A helper who wants to push a power wheelchair by hand must first find and swing a flat steel lever beside each rear wheel. The lever is 12 mm wide and 3 mm thick, ends 114 mm from its pivot with 3 mm corners, and is bare and hard to the hand. What is wanted is something for the fingers on its last 22 mm, which stays on in rain and road dirt, can be told from the dark parts round it, and reaches no further than 125 mm from the pivot. Two go on each chair, 4,000 a year.

A soft sleeve that grips the lever by its own stretch needs no screw or glue. It is injection moulded in yellow TPE, which shows against dark parts and feels warm to the hand.

The pocket is 11.8 × 2.8 mm at its mouth and narrows slightly inward, so it is smaller than the lever all the way and tightens as it goes on. It is 22.5 mm deep, which leaves 0.5 mm beyond the lever's end. That taper also lets the blade core draw out of the mould.

Outside, the grip swells from 14.8 mm wide at the mouth to 20 mm near the tip, so fingers don't slide off the end. At 8 mm thick there it covers the lever's edges. A 5.5 mm end wall keeps the steel corners from working through, and the grip ends 120 mm from the pivot.

The model, in CadQuery:

```python
"""Lever grip. It is stretched over the lever's end."""

import cadquery as cq

LEVER_T = 3
LEVER_W = 12
GRIP_END = 120
END = "YZ"


def oblong(w, t, r, height):
    """A rounded rectangle of half sizes w and t at a height."""
    return cq.Sketch().rect(2 * w, 2 * t).vertices().fillet(r).moved(cq.Location((0, 0, height)))


def tapered(width, thickness, root, tip, start, slope):
    """A rectangular core that narrows from root to tip."""
    end = start + (tip - root) * slope
    return (
        cq.Workplane(END, origin=(root, 0, 0))
        .rect(width - 2 * start, thickness - 2 * start)
        .workplane(offset=tip - root)
        .rect(width - 2 * end, thickness - 2 * end)
        .loft()
    )


grip = (
    cq.Workplane(END)
    .placeSketch(
        oblong(7.4, 3, 1, 92),
        oblong(10, 4, 2.5, 116),
        oblong(7.5, 2.5, 1.5, GRIP_END),
    )
    .loft(ruled=True)
    .cut(tapered(LEVER_W, LEVER_T, 91, 114.5, 0.1, 0.0055))
)

result = grip
```
